A folding drone arm is a hollow beam in two halves. This is the upper half of the arm that folds clockwise, seen from above, by up to 140°. Dimensions run outward from the fold's axis and up from the seam.

- The hub turns on a 6.2 mm post, under a ceiling at 4.2 mm.
- The rotor's upper bush, 4 mm across and 2 mm long, sits at 45 mm, from 3.8 to 5.8 mm up. It takes 0.4 N of lift. A sleeve turns above it from 7.3 mm.
- The gear below is 16.6 mm across and reaches 1.7 mm up. Its hub, 3.9 mm across at the top, reaches 3.65 mm and passes the lift to the bush. The motor's pinion, 3.5 mm across, reaches 2.6 mm.
- The motor, 8 mm across at 35.5 mm, ends 3 mm below the seam. It gets hot, and a knock may lift it.
- Two 0.7 mm and two 0.5 mm wires, with their plug already fitted, must leave past the post. A leaf spring in the hub reaches 1.2 mm up.
- A lamp lies across the seam in the flank away from the fold, centred 13.6 mm out: a lens 15 mm long and 2.4 mm high with a 1 mm flange inside the wall, and behind it a board of 14 × 4 × 0.8 mm. Its two 0.5 mm wires cross the arm's middle.
- The lower half offers 1.4 mm screws at 7.2, 23.6 and 55.1 mm. The joint must not slip when a landing pushes the leg up with 12 N.

Yearly quantity: 200,000.

Like any thin beam cut along its middle, this one is only stiff if its halves can't slide. I mould this half in ABS with a 1.1 mm wall and give it a central rib with two teeth, each about 3.2 mm long and reaching 1.5 mm below the seam into the lower half. Spigots of 2.8 mm at the three screws locate it.

The bush is pressed in from below between eight flats, so the lift pushes it against its seat and not out of it. The boss round it ends 0.5 mm under the turning sleeve. Two pins come down to 0.2 mm above the motor and stop it if a knock lifts it. Six holes and a slot above the motor let its heat out.

A curved slot, 2 mm wide, leads the wires over the spring and round the post. It is open to the seam at the hub's rim, so the harness is laid in with its plug on.

CAD program (CadQuery, mm):

```python
"""Arm top B, made as the mirror image of arm top A. u is x, outward from the fold's axis; z = 0 lies 22 mm below the seam."""

import math
import cadquery as cq

SEAM = 22  # z of the seam between the arm's halves
ARM_WALL = 1.1
GAP = 0.2  # between mouldings that lie side by side or one in the other
CRUSH = 0.09  # by which the flats are smaller than the bush that is pressed between them
BOSS_DRAFT = 0.7
ARM_LENGTH = 45
HEEL_U = 1
ARM = [(HEEL_U, 9.5, 25.3, 0), (8, 9, 25.3, 0), (22, 7.5, 25.3, 0), (29, 6.9, 25.6, 0.1), (34, 7.2, 26.4, 0.45), (39, 9.3, 27.5, 0.85), (42, 10.4, 27.9, 1)]
POD_R, POD_END, POD_TOP = 10.7, 12.5, 28
HUB_R, HUB_Z1 = 7.5, 25.9
MODULE = 0.3
PINION_TEETH = 9
GEAR_TEETH = 54
MESH_PLAY = 0.04
MOTOR_U = ARM_LENGTH - MODULE * (PINION_TEETH + GEAR_TEETH) / 2 - MESH_PLAY
POD_HOLES, POD_HOLE_D, POD_SLOT = [(32.6, 4.1), (36.2, 4.9), (40, 5.9)], 1.5, (33, 6.5, 1.1)
POD_SLIT_ANGLE, POD_SLIT_W, POD_SLIT_H = -21, 3, 0.9
SMALL_SCREW_D = 1.4
PILOT = 0.8
ARM_SCREWS, ARM_SPIGOT_D = [(7.2, 20), (23.6, 20), (55.1, 20.3)], 2.8  # u of each, and the z of its seat in the lower half
SPINE_W, TEETH_U, TOOTH_L, TOOTH_H = 1.2, (9.9, 17.7), 3.2, 1.5  # the toothed rib that makes one beam of an arm's halves
POST_D = 6.2
POST_PLAY = 0.3
BORE_SHIFT = 0.1  # the spring pulls the hub's bore against the post
LEAF_T = 0.35
LEAF_H = 3.3
LEAF_U = 3.35
LEAF_Z = 19.9
LEAF_SEAT = 7.2
WAY_U, WAY_R, WAY_W, WAY_FROM, WAY_TO = 6.6, 5.2, 2, 55, 155
MOTOR_L = 16
MOTOR_Z = 3
MOTOR_KEEPER = (MOTOR_U - 1.1, 3.1)
BUSH_BORE = 2
BUSH_D = 4
BUSH_L = 2
BUSH_Z1 = 25.8
BUSH_BOSS_D = 6.4
COLLAR_Z = 28.8
LAMP_U, LAMP_V, LAMP_SLANT, LAMP_L, LAMP_H = 13.6, -8.4, 6.1, 15, 2.4
LAMP_BOARD_L = 14
LAMP_BOARD_H = 4
LAMP_BOARD_V = 3.6
LAMP_BOARD_Z = 20
LAMP_FLANGE_T = 1
BOARD_T = 0.8


def even(rows, count):
    """Rows at even steps, on curves that pass through the given ones and never overshoot them."""
    steps = [math.hypot(b[0] - a[0], 0.7 * max(abs(v - u) for u, v in zip(a[1:], b[1:]))) for a, b in zip(rows, rows[1:])]
    rates = [[(v - u) / h for u, v in zip(a, b)] for a, b, h in zip(rows, rows[1:], steps)]
    slopes = [rates[0], *([2 * p * q / (p + q) if p * q > 0 else 0 for p, q in zip(a, b)] for a, b in zip(rates, rates[1:])), rates[-1]]
    out = []
    for i in range(count):
        s, k = i * sum(steps) / (count - 1), 0
        while k < len(steps) - 1 and s > steps[k]:
            s, k = s - steps[k], k + 1
        t, h = s / steps[k], steps[k]
        out.append([(1 + 2 * t) * (1 - t) ** 2 * a + t * (1 - t) ** 2 * h * p + t * t * (3 - 2 * t) * b + t * t * (t - 1) * h * q
                    for a, b, p, q in zip(rows[k], rows[k + 1], slopes[k], slopes[k + 1])])
    return out


def curve(points):
    """A smooth curve inside its control polygon."""
    spans = len(points) - 3
    through = [
        points[0],
        points[1] * (1 / 4) + points[2] * (7 / 12) + points[3] * (1 / 6),
        *((a + b * 4 + c) * (1 / 6) for a, b, c in zip(points[2:-4], points[3:-3], points[4:-2])),
        points[-4] * (1 / 6) + points[-3] * (7 / 12) + points[-2] * (1 / 4),
        points[-1],
    ]
    tangents = [(points[1] - points[0]) * (3 * spans), (points[-1] - points[-2]) * (3 * spans)]
    return cq.Edge.makeSpline(through, tangents=tangents, parameters=[k / spans for k in range(spans + 1)], scale=False)


def arch(points):
    return cq.Wire.assembleEdges([curve(points), cq.Edge.makeLine(points[-1], points[0])])


def beam(wall=0.0):
    """An arm's beam and gear pod."""
    rows = [(u + wall * (u == HEEL_U), w - wall * (1 + 0.1 * full), top - SEAM - wall, full) for u, w, top, full in ARM]
    for a in (0, 15, 30, 45, 60, 72, 82):
        c, s = math.cos(math.radians(a)), math.sin(math.radians(a))
        rows.append((ARM_LENGTH + (POD_END - wall) * s, (POD_R - wall) * c, (POD_TOP - SEAM - wall) * c ** 0.6, 1))
    sections = []
    for u, w, h, full in even(rows, 30):
        edge = 2.4 - wall
        half = [(w, -0.5 if wall else 0), (w - 0.03 * h, (0.5 - 0.1 * full) * h), (w - 0.15 * (1 - full) - 0.16 * w * full, (0.93 - 0.13 * full) * h), ((w - edge) * (1 - full) + 0.36 * w * full, h)]
        sections.append(arch([cq.Vector(u, v, SEAM + z) for v, z in half + [(-v, z) for v, z in half[::-1]]]))
    return cq.Workplane(obj=cq.Solid.makeLoft(sections))


def polar(r, angle):
    return r * math.cos(math.radians(angle)), r * math.sin(math.radians(angle))


def peg(x, y, z0, z1, d, draft=BOSS_DRAFT):
    """A drafted pin, boss or hole that is d across at its tip, z1, and wider at its root, z0."""
    high = abs(z1 - z0)
    root = d / 2 + high * math.tan(math.radians(draft))
    return cq.Workplane(obj=cq.Solid.makeCone(root, d / 2, high, cq.Vector(x, y, z0), cq.Vector(0, 0, math.copysign(1, z1 - z0))))


def rib(x, y, heading, length, width, z0, z1, draft=BOSS_DRAFT):
    """A drafted rib from x, y along its heading, of that length and width at its tip, z1."""
    more, high = abs(z1 - z0) * math.tan(math.radians(draft)), abs(z1 - z0)
    way = cq.Vector(*polar(1, heading), 0)
    across = way.cross(cq.Vector(0, 0, math.copysign(1, z1 - z0)))
    at = cq.Plane(cq.Vector(x, y, z0) - way * more, way, across)
    return cq.Workplane(at).wedge(
        length + 2 * more, high, width + 2 * more, more, more, length + more, width + more, centered=(False, False, True)
    )


def pilot(x, y, z0, z1, d):
    """The blind hole in which a screw forms its thread, from its mouth at z0."""
    way = math.copysign(1, z1 - z0)
    return peg(x, y, z0 - way, z1, round(PILOT * d - 0.1, 2)).union(peg(x, y, z0 - way * 0.1, z0 + way * 0.3, PILOT * d - 0.1, 35))


def lamp_place(part):
    """Moves a part to the middle of the lamp's window, x along the arm's wall and y into the arm."""
    return part.rotate((0, 0, 0), (0, 0, 1), LAMP_SLANT).translate((LAMP_U, LAMP_V, 0))


def lamp_holders():
    """Two blocks, slotted for the ends of the lamp's board, that also back its lens."""
    return [lamp_place(rib(way * (LAMP_BOARD_L / 2 + 0.1), 2.3, 90, 3.4, 2.2, SEAM + 5, SEAM)) for way in (1, -1)]


def lamp_pockets():
    board = cq.Workplane(origin=(0, LAMP_BOARD_V - GAP / 2, LAMP_BOARD_Z)).box(
        LAMP_BOARD_L + GAP, BOARD_T + GAP, LAMP_BOARD_H + GAP, centered=(True, False, False)
    )
    flange = cq.Workplane(origin=(0, 1.1, SEAM)).box(LAMP_L + 1.8, LAMP_FLANGE_T + GAP, 3.8, centered=(True, False, True))
    window = cq.Workplane("XZ", origin=(0, 1.6, SEAM)).slot2D(LAMP_L + GAP, LAMP_H + GAP).extrude(3.6)
    return [lamp_place(pocket) for pocket in (board, flange, window)]


def rim_notch():
    """It opens the wires' slot to the seam, so that a harness is laid in with its plug on."""
    return rib(*polar(WAY_R, WAY_TO), WAY_TO, 3, WAY_W + 0.1, SEAM - 1, HUB_Z1 + 0.1)


def pod_slit():
    x, y = polar(POD_R, POD_SLIT_ANGLE)
    return rib(ARM_LENGTH + x, y, POD_SLIT_ANGLE, 3, POD_SLIT_W, SEAM - 1, SEAM + POD_SLIT_H)


def spine(z0, z1):
    (first, _), (second, _) = ARM_SCREWS[:2]
    return rib(first, 0, 0, second - first, SPINE_W, z0, z1)


def hub_bore():
    bore = POST_D + POST_PLAY - 0.05  # the post tapers
    hole = cq.Workplane(origin=(BORE_SHIFT, 0, SEAM)).circle(bore / 2).extrude(HUB_Z1 + 1 - SEAM)
    return hole.union(peg(BORE_SHIFT, 0, HUB_Z1 + 0.1, HUB_Z1 - 0.4, bore - 0.2, 45))


def bush_seat(z0, z1, through):
    """Eight flats that give way to the bush, a lead-in, and room for the shaft."""
    corner = (BUSH_D - CRUSH) / 2 / math.cos(math.pi / 8)
    flats = (
        cq.Workplane(origin=(ARM_LENGTH, 0, z0 - 1))
        .polyline([polar(corner, 22.5 + 45 * k) for k in range(8)])
        .close()
        .extrude(z1 - z0 + 1)
    )
    shaft = cq.Workplane(origin=(ARM_LENGTH, 0, z0)).circle((BUSH_BORE + 0.6) / 2).extrude(through - z0)
    return [flats, peg(ARM_LENGTH, 0, z0 - 0.1, z0 + 0.4, BUSH_D - 0.2, 35), shaft]


def wire_way():
    """The wires' slot over the spring and round the hub."""
    inner, outer, middle = WAY_R - WAY_W / 2, WAY_R + WAY_W / 2, (WAY_FROM + WAY_TO) / 2
    (x0, y0), (x1, y1) = polar(WAY_R, WAY_FROM), polar(WAY_R, WAY_TO)
    (dx0, dy0), (dx1, dy1) = polar(WAY_W / 2, WAY_FROM - 90), polar(WAY_W / 2, WAY_TO + 90)
    plane = cq.Workplane(origin=(0, 0, SEAM + 1.5))
    bend = (
        plane.moveTo(*polar(outer, WAY_FROM))
        .threePointArc(polar(outer, middle), polar(outer, WAY_TO))
        .threePointArc((x1 + dx1, y1 + dy1), polar(inner, WAY_TO))
        .threePointArc(polar(inner, middle), polar(inner, WAY_FROM))
        .threePointArc((x0 + dx0, y0 + dy0), polar(outer, WAY_FROM))
        .close()
        .extrude(3)
    )
    straight = (
        cq.Workplane(origin=(0, 0, SEAM + 1.5))
        .center((WAY_U + x0) / 2, y0)
        .slot2D(WAY_U - x0 + WAY_W + 0.1, WAY_W + 0.1)
        .extrude(3)
    )
    return [bend, straight]


def make_arm_top_a():
    lamp_way = cq.Workplane(origin=(TEETH_U[0] + TOOTH_L, -2, SEAM - 1)).box(TEETH_U[1] - TEETH_U[0] - TOOTH_L, 4, 29 - SEAM, centered=False)
    inside = [peg(ARM_LENGTH, 0, 30, BUSH_Z1, BUSH_BOSS_D), *(peg(u, 0, 30, SEAM, 3.1) for u, z in ARM_SCREWS), *lamp_holders(), spine(27, SEAM).cut(lamp_way)]
    for way in (1, -1):  # the detent spring's upper keepers, and the upper halves of its seats
        inside += [rib(LEAF_U + LEAF_T / 2, way * LEAF_SEAT, way * 90, 2, 1.6, 27, LEAF_Z + LEAF_H + GAP), rib(LEAF_U + LEAF_T + 0.55, way * LEAF_SEAT, way * 90, 2.5, 1, 27, SEAM)]

    room = beam(ARM_WALL).union(peg(0, 0, SEAM - 1, HUB_Z1 - 1.5, 2 * (HUB_R - ARM_WALL) - 0.1, 1))
    for part in inside:
        room = room.cut(part)

    top = (
        beam()
        .union(peg(0, 0, SEAM, HUB_Z1, 2 * HUB_R - 0.15, 1))
        .union(peg(ARM_LENGTH, 0, 27, COLLAR_Z, BUSH_BOSS_D - 0.2, 3))
        .cut(room)
    )
    for hole in [hub_bore(), *bush_seat(BUSH_Z1, BUSH_Z1 + BUSH_L, 30), *lamp_pockets(), rim_notch(), pod_slit()]:
        top = top.cut(hole)

    for u, z in ARM_SCREWS:  # spigots that locate the lower half
        top = top.union(peg(u, 0, SEAM + 0.2, z + 1, ARM_SPIGOT_D))
    for u in TEETH_U:
        top = top.union(rib(u, 0, 0, TOOTH_L - 0.05, SPINE_W - 0.05, SEAM + 0.2, SEAM - TOOTH_H))
    for way in (1, -1):  # pins that stop the motor if a knock lifts it
        top = top.union(peg(MOTOR_KEEPER[0], way * MOTOR_KEEPER[1], 25.5, MOTOR_Z + MOTOR_L + GAP, 1.3))
    for u, z in ARM_SCREWS:
        top = top.cut(pilot(u, 0, z + 1, z + 4.5, SMALL_SCREW_D))

    for slot in wire_way():
        top = top.cut(slot)

    # the vents over the motor
    holes = (
        cq.Workplane(origin=(0, 0, SEAM + 1))
        .pushPoints([(u, way * v) for u, v in POD_HOLES for way in (1, -1)])
        .circle(POD_HOLE_D / 2)
        .extrude(7)
    )
    slot = cq.Workplane(origin=(POD_SLOT[0], 0, SEAM + 1)).slot2D(*POD_SLOT[1:]).extrude(7)
    return top.cut(holes).cut(slot)


result = make_arm_top_a().mirror("XZ")
```
